The motor that rolls the robot's forearm sits under a round aluminium cover, and the cover still lacks its rear end. The cover is a rolled tube, 242 mm outside with a 3 mm wall. Take its open rear edge as datum: the motor's encoder ends 70 mm inside it, so nothing inside limits you.

The end has to keep out hose water and dust for good, since the cover comes off as one piece with it. It carries no load but knocks, as this is the rearmost point of the forearm and swings about with it; avoid a sharp rim. It should look like one piece with the tube once painted. We need a single one.

For good and watertight means a weld, so the end is aluminium 6061, a normal weldable partner for the tube. For one piece I would rather turn it from a sawn disc than make a former for spinning or pressing.

It is a shallow cup, 242 mm across and 25 mm deep, with a flat back. Its rim meets the tube's edge flush outside, so the seam runs round a plain cylinder, 25 mm from the back, and can be dressed before painting.

The wall is 4 mm throughout. At the seam that is 1 mm more than the tube. The extra stands inside as a step beside the joint and does not back the weld, which must go through the tube's full 3 mm to stay tight once it is dressed. The outer corner has a 20 mm radius and the inner one 16 mm, so the wall stays even round the bend and no sharp rim meets an obstacle.

The part in CadQuery (millimetres):

```python
"""Cover end. z points to the rear: the tube's open rear edge lies at z = 575, and the flat back at z = 600."""

import cadquery as cq

COVER_R, COVER_END = 121, 600

end = (
    cq.Workplane("XY", origin=(0, 0, COVER_END - 25))
    .circle(COVER_R)
    .extrude(25)
    .edges(">Z")
    .fillet(20)
    .faces("<Z")
    .shell(-4)
)

result = end
```
